- Job: the lid over a camera drone's batteries. It lifts off without tools and keeps rain out.
- Datum: the lid's lower edge is z = 0, on the body's vertical axis; the nose is -y.
- Below it lies a foam seal, 117.2 to 120 mm in radius. A centring lip of 117 mm radius rises 3.5 mm inside the edge.
- Two spring buttons, 15.4 mm in diameter, stand fore and aft with their axes along y at z = 25.2. They reach 113.8 mm from the body's axis at mid-height and 116.3 mm at their lower edge, and hold the lid down against the foam. A self-adhesive rubber dome, 25 mm in diameter, goes over each button on the lid's outside and keeps rain out of its hole.
- Inside are batteries 131 mm wide and 150 mm long, up to z = 42.5. Strap buckles reach z = 45.5 near x = 0, at y = ±42.
- Propeller tips pass 139 mm from the axis at about z = 18.
- It sees sun and rain outdoors, and only hand loads. Every gram costs flight time.
- 60 a year.

The lid carries almost nothing, so it can be a thin skin. At 60 a year, 1 mm polycarbonate formed over a plug needs no closed mould.

The flanks are part of a sphere of 120 mm radius. At the edge they lean about 7°, so the shell releases from its plug, and they pass the batteries' upper corners with about 4 mm to spare. The edge is 119 mm in radius and stands on the foam, just outside the centring lip.

A shallow dome of 450 mm radius closes the top. An arched ridge, 9 mm proud, runs from nose to tail and stiffens it.

The two holes are 16 mm wide and centred at z = 25.5. The foam lifts the lid until their lower edges bear on the buttons, which takes up the play. They are drilled after forming, since a formed hole would not be true enough.

The model, in build123d:

```python
"""Canopy. The lid over the batteries, with a hole fore and aft for the latch buttons.
Heights here are the whole drone's: the lid's lower edge, z = 0 in the brief, lies at z = 309.55."""

import functools
import math
from build123d import *

SHELL_WALL = 1
SEAM_Z = 306
RIM_FLANGE = 1.4
GASKET_T = 3
GASKET_SQUEEZE = 0.85
CANOPY_Z = SEAM_Z + RIM_FLANGE + GASKET_T - GASKET_SQUEEZE
FLANK_R, FLANK_CENTRE_Z = 120, 294
DOME_R, DOME_Z = 450, 379
SPINE_R, SPINE_Z, SPINE_TOP, SPINE_SLOPE, CANOPY_BLEND = 270, 388, 54, 35, 5
BUTTON_HOLE = 16
BUTTON_Z = 335
UP = (Align.CENTER, Align.CENTER, Align.MIN)
CUT = Mode.SUBTRACT


def polar(r, degrees):
    return r * math.cos(math.radians(degrees)), r * math.sin(math.radians(degrees))


def outline(*corners, plane=Plane.XZ):
    """A sketch through corners (u, v), or (u, v, radius) where they are rounded."""
    with BuildSketch(plane) as sketch:
        Polygon(*[c[:2] for c in corners], align=None)
        for u, v, *radius in corners:
            if radius:
                fillet(sketch.vertices().sort_by_distance((u, v, 0))[0], radius[0])
    return sketch.sketch


def rod(a, b, d, mode=Mode.ADD):
    way = Vector(b) - Vector(a)
    with Locations(Plane(a, z_dir=way)):
        Cylinder(d / 2, way.length, align=UP, mode=mode)


@functools.cache
def canopy_body(inset=0.0, bottom=CANOPY_Z):
    """The canopy as a solid, less a skin of inset: spherical flanks, a shallow dome, and an arched spine from nose to tail."""
    top, arch = SPINE_Z - inset, Axis((0, 0, SPINE_Z - SPINE_R), (1, 0, 0))
    edge = SPINE_TOP / 2 - inset * math.tan(math.radians(SPINE_SLOPE / 2))
    run, drop = polar(40, SPINE_SLOPE)
    with BuildPart() as body:
        with BuildSketch(Plane.XZ):
            with Locations((0, DOME_Z - DOME_R)):
                Circle(DOME_R - inset)
            with Locations((0, bottom)):
                Rectangle(FLANK_R + 10, 100, align=(Align.MIN, Align.MIN), mode=Mode.INTERSECT)
        revolve(axis=Axis.Z)
        spine = outline((-edge - run, top - drop), (edge + run, top - drop), (edge, top, 25 - inset), (-edge, top, 25 - inset))
        revolve(spine.rotate(arch, -25), arch, 50)
        fillet([e for e in body.edges(Select.NEW) if e.center().Z > DOME_Z - 8 and abs(e.center().Y) < 60], 2 * CANOPY_BLEND + inset)
        with Locations((0, 0, FLANK_CENTRE_Z)):
            Sphere(FLANK_R - inset, mode=Mode.INTERSECT)
        flank = max((f for f in body.faces() if f.geom_type == GeomType.SPHERE), key=lambda f: f.area)
        fillet([e for e in flank.edges() if e.bounding_box().min.Z > bottom + 1], CANOPY_BLEND - inset)
    return body.part


with BuildPart() as canopy:
    add(canopy_body())
    add(canopy_body(SHELL_WALL, CANOPY_Z - 1), mode=CUT)
    for side in (1, -1):
        rod((0, side * (FLANK_R - 12), BUTTON_Z), (0, side * FLANK_R, BUTTON_Z), BUTTON_HOLE, CUT)

result = canopy.part
```
